- The larger gear of the first reduction, 3:1, in a boat autopilot's drive.
- Driven by a brass pinion: 12 teeth, module 0.8, 20 degrees, profile shift +0.3, 19.2 mm between centres. It gives up to 0.079 N m at up to 7,500 rpm.
- Sits on a knurled brass hub, 10 mm across. Datum is the face of the plate behind; the hub runs from 0.3 to 7 mm, where a larger pinion begins.
- The hub can float 0.3 mm either way.
- In front, a circlip's lugs turn at 8 mm from the plate. They sweep a circle 23.8 mm across, 26.4 mm from the wheel's centre.
- Closed case, up to 60 °C, little grease, and people sleep nearby.
- Quantity: 300 a year.

Three times 12 is 36 teeth. The pinion is shifted by +0.3 to avoid undercut, so the wheel takes −0.3 and the centres stay at 19.2 mm. That makes it 29.9 mm across.

Acetal runs quietly on brass with little grease. The tooth load is 0.079/0.0048 = 16 N; over 6 mm of face that is about 9 MPa at the root, low enough for acetal when warm.

The wheel reaches within 11.4 mm of the circlip's centre, and the lugs sweep 11.9, so the two overlap and must pass one behind the other. At 6 mm wide, and pushed against the larger pinion, the wheel stands 1 mm from both the lugs and the plate, and keeps 0.7 mm when the hub floats.

The blank is turned and reamed to 9.9 mm, so that the 10 mm knurl bites, and then hobbed. One end of the bore has a small chamfer to start the press.

CAD program (build123d, mm):

```python
"""Intermediate wheel; z = 0 is its rear face, 1 mm in front of the plate, and z points to the larger pinion."""

import math
from build123d import *

MODULE, BACKLASH, PRESSURE_ANGLE = 0.8, 0.1, 20
WHEEL_TEETH = 36
MOTOR_SHIFT = 0.3
WHEEL_W = 6
WHEEL_BORE = 9.9


def half_section(*corners):
    """Half section of a piece turned about z; a corner is (diameter, z) or (diameter, z, chamfer)."""
    points = [Vector(c[0] / 2, 0, c[1]) for c in corners]
    outline = []
    for k, (corner, point) in enumerate(zip(corners, points)):
        neighbours = points[k - 1], points[(k + 1) % len(points)]
        outline += [point + (n - point).normalized() * corner[2] for n in neighbours] if len(corner) > 2 else [point]
    return Face(Wire.make_polygon(outline))


def gear_outline(teeth, module=MODULE, shift=0.0, backlash=BACKLASH):
    """Involute teeth, the first on +x."""
    alpha, pitch = math.radians(PRESSURE_ANGLE), module * teeth / 2
    base, tip, root = pitch * math.cos(alpha), pitch + module * (1 + shift), pitch - module * (1.25 - shift)
    half = (module * (math.pi / 2 + 2 * shift * math.tan(alpha)) - backlash) / (2 * pitch) + math.tan(alpha) - alpha
    start = max(base, root)

    def flank(r, tooth, side):
        roll = math.acos(min(base / r, 1))
        angle = 2 * math.pi * tooth / teeth + side * (half - math.tan(roll) + roll)
        return r * math.cos(angle), r * math.sin(angle)

    edges = []
    for k in range(teeth):
        edges += [Edge.make_three_point_arc(*(flank(r, k, side) for r in (start, (start + tip) / 2, tip))) for side in (-1, 1)]
        edges += [Edge.make_line(flank(root, k, side), flank(start, k, side)) for side in (-1, 1) if start > root]
        edges += [Edge.make_line(flank(tip, k, -1), flank(tip, k, 1)), Edge.make_line(flank(root, k, 1), flank(root, k + 1, -1))]
    return Face(Wire(edges))


def tip_d(teeth, module=MODULE, shift=0.0):
    return module * (teeth + 2 + 2 * shift)


def plain_blank(bore, d, width):
    with BuildPart() as blank:
        revolve(half_section((bore, 0), (d, 0), (d, width), (bore, width, 0.3)), Axis.Z)
    return blank.part


def lay_wheel_blank():
    return plain_blank(WHEEL_BORE, tip_d(WHEEL_TEETH, shift=-MOTOR_SHIFT), WHEEL_W)


blank = lay_wheel_blank()
teeth = WHEEL_TEETH
start = 0
width = WHEEL_W
module = MODULE
shift = -MOTOR_SHIFT

with BuildPart() as gear:
    add(blank)
    with BuildSketch(Plane.XY.offset(start)):
        Circle(tip_d(teeth, module, shift))
        add(gear_outline(teeth, module, shift), mode=Mode.SUBTRACT)
    extrude(amount=width, mode=Mode.SUBTRACT)

result = gear.part
```
